- One screw pins a crank to a rotating sleeve and also keys a spindle that slides inside the sleeve. It must unscrew for service.
- Datum: the spindle's axis. All figures are radii along the screw.
- Crank: flat seat at 11.5 mm, then a 4.02 mm reamed hole down to 7.5 mm.
- Sleeve: M4 x 0.5 thread from 7.5 mm to its bore at 4.0 mm.
- Spindle: surface at 3.98 mm, with a keyway 2.54 mm wide whose floor is at 2.8 mm. It slides 35 mm past the screw at 200 mm/s.
- Torque up to 0.18 N m, reversing with every quarter turn.
- 300 a year.

The depth must be right without adjustment: too deep and the screw jams the spindle, too shallow and it loses the keyway. So the head stops on the crank's flat, and lengths under the head set everything else.

The dog is 2.5 mm across and ends 3.0 mm from the axis, 0.2 mm above the keyway's floor. The thread ends at 4.3 mm, 0.3 mm short of the sleeve's bore, so it cannot touch the spindle. Above the 4 mm of thread, a plain 4 mm shank fits the crank's reamed hole and locates it. The reversing torque could work the screw loose, so its thread gets medium threadlocker, kept off the dog; a spanner still undoes it.

The torque puts 0.18 / 0.0034 = 53 N on the dog. In shear that is 53 / 4.9 = 11 N/mm², so strength is ample and wear decides. The screw is turned from 7 mm hexagon bar in 420 stainless, which hardens, and the dog is ground afterwards.

The model, in CadQuery:

```python
"""Key screw. z = 0 is the face under its head."""

import cadquery as cq

KEY_D = 2.5
KEY_TIP, KEY_SHOULDER, KEY_SEAT = 3, 4.3, 11.5  # radii of the key screw's dog, of its thread's end and of the flat that its head stops on
KEY_SCREW_D = 4
KEY_ACROSS = 7
KEY_HEAD = 3
LEAD_IN = 0.3

r, dog, tip, shoulder = KEY_SCREW_D / 2, KEY_D / 2, KEY_TIP - KEY_SEAT, KEY_SHOULDER - KEY_SEAT

shank = (
    cq.Workplane("XZ")
    .polyline([(0, tip), (dog, tip), (dog, shoulder), (r - LEAD_IN, shoulder), (r, shoulder + LEAD_IN), (r, 0), (0, 0)])
    .close()
    .revolve(360, (0, 0, 0), (0, 1, 0))
)
head = (
    cq.Workplane("XY")
    .transformed(rotate=(0, 0, 30))
    .polygon(6, KEY_ACROSS, circumscribed=True)
    .extrude(KEY_HEAD)
)

result = shank.union(head)
```
